Equipment on a satellite's sandwich panels is held by M4 screws, and this part gives each screw its thread. The panels have an 11 mm aluminium honeycomb core between 0.5 mm aluminium skins, with a 4.5 mm hole in the skin over each screw; the part goes into the core before the panel is closed. The tightest places are 11.5 mm from the edge of a panel's opening and 22 mm from the centre of a 24 mm fitting. An electronics box pulls with 100 N on four screws when the satellite spins, so 25 N each, and all of it must last in vacuum; 152 are needed a year.

With 152 a year and a round shape, this is a bar job: turned, drilled and tapped from 6061-T6, which suits the aluminium skins around it.

Its length is exactly the core's 11 mm, so both skins bond to its ends. The 17.5 mm diameter gives each skin about 210 mm² of glue, and 25 N puts only 0.12 MPa on that. A larger disc would crowd the 24 mm fitting: at 22 mm spacing the two already leave 1.25 mm between them.

The middle is waisted to 14.5 mm over 6 mm of its length. Potting compound fills the waist and keys the insert, so a pull doesn't rely on the glue alone. The M4 thread runs right through, which lets a screw enter from either side and leaves no closed pocket to trap air.

The model, in build123d:

```python
"""Tapped insert."""

from build123d import *

CORE_T = 11
INSERT_D = 17.5


def half_section(*points):
    """The sketch of a turned piece through (diameter, z) or (diameter, z, chamfer)."""
    with BuildSketch(Plane.XZ) as sketch:
        Polygon(*[(p[0] / 2, p[1]) for p in points], align=None)
        for d, z, *size in points:
            if size:
                chamfer(sketch.vertices().sort_by_distance((d / 2, z, 0))[0], size[0])
    return sketch.sketch


outside = INSERT_D
bore = 4

with BuildPart() as part:
    revolve(half_section((bore, 0), (outside, 0, 0.3), (outside, 2.5), (outside - 3, 2.5), (outside - 3, CORE_T - 2.5),
                         (outside, CORE_T - 2.5), (outside, CORE_T, 0.3), (bore, CORE_T)), Axis.Z)

result = part.part
```
